At the back of a spraying drone's frame, a rail closes the gap between two hinge brackets and holds the emergency stop switch, which people may hit with 100 N. Measured from the middle of the rail's inner face, the brackets offer flat seats from 85 to 98 mm on each side with M3 threads at (±92, ±9), the frame plates lie 17 mm above and below, and the switch at the centre has a 16 mm threaded body, a 20 mm collar outside and a 20 mm ring nut inside. Spray must stay out and weight counts; 100 are needed a year.

The rail is a light beam with one solid place in it. I mill it from 6061-T6 bar, 196 x 34 x 6 mm, which fills the height between the plates and reaches 6 mm past the screws.

Triangular pockets 4.5 mm deep lighten both ends and leave a truss of 4 mm webs. A 1.5 mm skin stays behind them, since open windows would let spray in. The pocket corners have a 2.7 mm radius for the cutter.

The middle 62 mm is left at full thickness, so the switch's collar and nut clamp on flat metal. The hole is 16.25 mm. A 100 N blow at mid-span gives 4.6 N m between the screws; across the hole, 17.75 mm of width remains, and the stress is 43 MPa. Tumbling and anodising finish it for the wet.

CAD program (OpenSCAD, mm):

```openscad
// Rear rail.
// Its middle is left solid for the stop button

$fn = 96;

FRAME_H = 34;
RAIL_T = 6;
RAIL_L = 196;
RAIL_SCREWS = [for (s = [-1, 1], z = [-9, 9]) [s * 92, z]];
TRUSS_PITCH = 58;
TRUSS_WEB = 4;
TRUSS_DEPTH = 4.5;
TRUSS_H = 26;
BUTTON_THREAD = 16;
CLEAR_M3 = 3.4;
SIDES = [-1, 1];
eps = 0.01;

// A face through corners, all rounded to r.
module outline(points, r) {
    offset(r = r) offset(delta = -r) polygon(points);
}

// A hole down through the rail, with an optional lead chamfer at its mouth.
module drill(at, d, lead = 0) {
    translate([at[0], at[1], -eps])
        cylinder(d = d, h = RAIL_T + 2 * eps);
    if (lead > 0)
        translate([at[0], at[1], RAIL_T - lead])
            cylinder(r1 = d / 2, r2 = d / 2 + lead + eps, h = lead + eps);
}

module truss_cell() {
    half = TRUSS_PITCH / 2;
    high = TRUSS_H / 2;
    r = 2.7;
    gap = TRUSS_WEB / 2 * norm([half, TRUSS_H]) / TRUSS_H;  // half a web, measured along the rail
    slope = TRUSS_H / half;
    post = half - TRUSS_WEB / 2;

    outline([[gap - half, -high], [half - gap, -high], [0, high - gap * slope]], r);
    for (s = SIDES)
        outline([[s * gap, high], [s * post, high], [s * post, high - (post - gap) * slope]], r);
}

module truss_rail(cells) {
    difference() {
        translate([-RAIL_L / 2, -FRAME_H / 2, 0])
            cube([RAIL_L, FRAME_H, RAIL_T]);
        translate([0, 0, RAIL_T - TRUSS_DEPTH])
            linear_extrude(TRUSS_DEPTH + eps)
                for (k = cells)
                    translate([k * TRUSS_PITCH, 0]) truss_cell();
        children();
    }
}

module rear_rail() {
    truss_rail(SIDES) {
        for (at = RAIL_SCREWS)
            drill(at, CLEAR_M3);
        drill([0, 0], BUTTON_THREAD + 0.25, lead = 0.4);
    }
}

rear_rail();
```
